- Guides the push rod of an electric cylinder where it leaves the steel front block.
- Rod: 59.92 mm over its hard chrome, sliding at up to 250 mm/s over 700 mm.
- Seat: a bore of 70 mm, 35 mm long, open at the barrel end, which is the datum.
- Grease enters the seat from one side through a 4 mm hole, 7 mm from the datum.
- Side load: up to 500 N, from the rod's own weight when it is fully out and not yet coupled.
- A wiper and bellows keep most dust away, but some grit must be expected.
- 300 a year.

500 N on 60 x 35 mm is only 0.24 MPa, so wear and grit decide the material rather than strength. Phosphor bronze runs well on hard chrome with grease.

The bush is turned from tube, with seat and bore in one chucking so that they are concentric. Its outside is 70.08 mm, a 0.08 mm press fit. The bore is cut to 60.06 mm and closes to about 60 when pressed in, which leaves 0.08 mm of play on the rod.

The grease hole reaches only one point of the seat. A groove round the outside, 4 mm wide and 0.8 deep, centred 7 mm from the end, takes the grease round. Two 3 mm cross holes lead it to a like groove in the bore. Because of the outer groove, the bush can be pressed in at any angle. Half-millimetre chamfers lead it into the seat.

The part in build123d (millimetres):

```python
"""Rod bush."""

import math
from build123d import *

ROD_SIZE = 60
LEAD_IN = 0.5
FRONT_T = 38
BOSS_L = 22
NOSE_L = 6
FRONT_L = FRONT_T + BOSS_L + NOSE_L
LIP_L = 2
BUSH_D, BUSH_L, BUSH_PRESS = 70, 35, 0.08
BUSH_BORE = ROD_SIZE + 0.06  # closes to the rod's size when the bush is pressed in
BUSH_GROOVE_W, BUSH_GROOVE_H, BUSH_FEED_D = 4, 0.8, 3  # a grease groove outside and one inside, joined by two holes
FEED_Z = 31
WIPER_L = 5
WIPER_Z = FRONT_L - LIP_L - WIPER_L
BUSH_Z = WIPER_Z - BUSH_L


def chamfered(*corners):
    """A half section as (radius, z) points; a third number chamfers that corner."""
    points = []
    for k, (r, z, *size) in enumerate(corners):
        for other in (corners[k - 1], corners[(k + 1) % len(corners)]) if size else ():
            share = size[0] / math.dist((r, z), other[:2])
            points.append((r + (other[0] - r) * share, z + (other[1] - z) * share))
        if not size:
            points.append((r, z))
    return points


def half_section(points):
    with BuildSketch(Plane.XZ) as section:
        Polygon(*points, align=None)
    return section.sketch


def holes(face, places, d, depth, lead_in=0.0):
    """Flat-bottomed holes, down from a plane, in the part that is being built."""
    with Locations(face), Locations(*places):
        Cylinder(d / 2, depth, align=(Align.CENTER, Align.CENTER, Align.MAX), mode=Mode.SUBTRACT)
        if lead_in:
            Cone(d / 2, d / 2 + lead_in, lead_in, align=(Align.CENTER, Align.CENTER, Align.MAX), mode=Mode.SUBTRACT)


def top_face(height):
    """Looks up; its x runs along the cylinder and its y across."""
    return Plane((0, height, 0), x_dir=(0, 0, 1), z_dir=(0, 1, 0))


def groove(r, floor, z, width):
    """Corners of a turned groove, from z onward."""
    return [(r, z), (floor, z), (floor, z + width), (r, z + width)]


def bush_section():
    outside, bore, z = (BUSH_D + BUSH_PRESS) / 2, BUSH_BORE / 2, FEED_Z - BUSH_Z - BUSH_GROOVE_W / 2
    return chamfered((bore, 0, LEAD_IN), (outside, 0, LEAD_IN), *groove(outside, outside - BUSH_GROOVE_H, z, BUSH_GROOVE_W), (outside, BUSH_L, LEAD_IN), (bore, BUSH_L, LEAD_IN),
                     *reversed(groove(bore, bore + BUSH_GROOVE_H, z, BUSH_GROOVE_W)))


with BuildPart() as bush:
    revolve(half_section(bush_section()), Axis.Z)
    holes(top_face(BUSH_D / 2), [(FEED_Z - BUSH_Z, 0)], BUSH_FEED_D, BUSH_D)

result = bush.part
```
